An upright plate carries a 30 kg electric motor under a helicopter's gearbox and keeps it in line with the belt pulley above. From the gearbox's input axis as datum, a 104 mm bearing housing passes through, with six M8 screws on a 124 mm circle; the motor's axis is 350 mm below, with a 100 mm spigot and four M10 screws on a 190 mm circle, and must move 10 mm down to tighten the belt and 22 mm up to change it; a floor tube takes two M8 bolts 530 mm below and 110 mm each side. A belt-jack block is screwed on with two M10, 260 mm below and 26 mm each side, and two stiffening bars with four M8 each stand 92 mm each side, at 30 mm above and 120, 275 and 425 mm below. The belt pulls the axes together with about 8 kN, some 120 mm behind the plate; ten a year.

The motor must slide but stay square to the belt, so one flat plate joins housing, motor and floor tube. A separate bracket for each would add joints between them.

It is 12 mm 6061, cut by laser; the round holes are then drilled and tapped in a jig. The spigot's opening is 101 mm wide and 133 mm long, and the four motor slots are 11 mm wide and 43 mm long. Each is 32 mm longer than its width, which is the 10 + 22 mm of travel.

The belt's pull behind the plate tries to bend it with about 8 kN × 0.12 m = 1 kN m. Eight tapped M8 holes near the edges take the stiffening bars, so the plate itself can stay thin.

The plate is 208 mm wide beside the motor and widens to 270 mm at the foot for the floor bolts. Two rounded windows, above and below the motor's opening, save mass.

The model, in build123d:

```python
"""Motor plate. The motor slides in its slots. y runs up, and the gearbox's input axis lies at x = 0, y = 1030."""

import math
from build123d import *

AFT = Vector(0, 1, 0)
SIDES = (1, -1)
CLEAR = {3: 3.4, 4: 4.5, 5: 5.5, 6: 6.6, 8: 9, 10: 11, 12: 13.5}  # clearance holes, ISO 273
FLOOR_Z = 500
SHAFT_Z, MOTOR_Z = 1030, 680
QUILL_D = 104
QUILL_SCREWS = 62
PLATE_T = 12
PLATE_BOLT_X = 110
MOTOR_SCREWS = 95
MOTOR_SNOUT = 100
MOTOR_SLOT = (-10, 22)
RAIL_X = 92
RAIL_Z = (590, 1075)
RAIL_SCREWS = (605, 755, 910, 1060)
JACK_Z = 770
JACK_SCREWS = 26


def sin(angle):
    return math.sin(math.radians(angle))


def cos(angle):
    return math.cos(math.radians(angle))


def polar(radius, angle, z=0):
    return Vector(radius * cos(angle), radius * sin(angle), z)


def circle_of(count, radius, z=0, first=0):
    return [polar(radius, first + 360 * k / count, z) for k in range(count)]


def both_sides(half):
    """The closed outline of which half is the right side."""
    return [*half, *[(-x, y) for x, y in reversed(half)]]


def outline(points, radius):
    with BuildSketch() as shape:
        Polygon(*(points if sum(a[0] * b[1] - a[1] * b[0] for a, b in zip(points, [*points[1:], points[0]])) > 0 else points[::-1]), align=None)
        if radius:
            fillet(shape.vertices(), radius)
    return shape.sketch


def spots(d, points, mode=Mode.SUBTRACT):
    with Locations(*[tuple(p)[:2] for p in points]):
        Circle(d / 2, mode=mode)


def plate(sketch, thick):
    """A flat piece, centred on its own XY plane."""
    with BuildPart() as piece:
        extrude(sketch, thick / 2, both=True)
    return piece.part


QUILL_HOLES = circle_of(6, QUILL_SCREWS)

low, high = MOTOR_SLOT
with BuildSketch() as shape:
    add(outline(both_sides([(135, FLOOR_Z - 14), (135, FLOOR_Z + 30), (RAIL_X + 12, MOTOR_Z - 110), (RAIL_X + 12, RAIL_Z[1] + 10), (50, SHAFT_Z + 74)]), 14))
    spots(QUILL_D + 0.6, [(0, SHAFT_Z)])
    spots(CLEAR[8], [p + AFT * SHAFT_Z for p in QUILL_HOLES] + [(side * PLATE_BOLT_X, FLOOR_Z) for side in SIDES])
    spots(8, [(side * RAIL_X, z) for side in SIDES for z in RAIL_SCREWS])
    spots(10, [(side * JACK_SCREWS, JACK_Z) for side in SIDES])
    for d, points in ((MOTOR_SNOUT + 1, [Vector()]), (CLEAR[10], circle_of(4, MOTOR_SCREWS, first=45))):
        with Locations(*[p + AFT * (MOTOR_Z + (low + high) / 2) for p in points]):
            SlotOverall(d + high - low, d, rotation=90, mode=Mode.SUBTRACT)
    with Locations((0, JACK_Z + 100)):
        SlotOverall(150, 84, rotation=90, mode=Mode.SUBTRACT)
    with Locations((0, FLOOR_Z + 55)):
        SlotOverall(150, 56, mode=Mode.SUBTRACT)

result = plate(shape.sketch, PLATE_T)
```
